In the belly of a household robot, a battery and the connector of its lead lie loose in a bay and have to be kept from rattling. One part, fixed to the inside of the bay's door, should press both upward. Datum: centre of the door's inner face, x along the battery, y across it. The battery is 18.8 mm in diameter and 69 mm long, centred at x 0, y -3; its lowest line is 2.2 mm above the door. The connector lies beside it, from x 4 to 21 and y 7 to 13, also 2.2 mm above the door. Both have firm stops above them. The bay is 74 x 26 mm at the door. 100,000 a year.

Both things to be held lie 2.2 mm above the door, so one flat cushion can serve them. Foam 3 mm thick is squeezed by 0.8 mm, about a quarter, and presses battery and connector against their stops with a light force that the door can bear.

The pad is 50 x 24 mm. Across the bay it leaves 1 mm at each side, so it enters freely, and it still lies under both the battery and nearly all of the connector's width. Along the battery it needn't run the full length: 50 mm supports the middle and covers the connector's 17 mm. The corners are rounded by 2 mm. It is die-cut from self-adhesive foam and stuck to the door, so that it comes away with the door and leaves the bay clear.

The part in CadQuery (millimetres):

```python
"""Cell pad. Foam on the door presses the battery and its connector up against their stops."""

import cadquery as cq

BAY_L = 26
CELL_PAD_T = 3

cushion = (
    cq.Workplane("XY")
    .rect(50, BAY_L - 2)
    .extrude(CELL_PAD_T)
    .edges("|Z")
    .fillet(2)
)

result = cushion
```
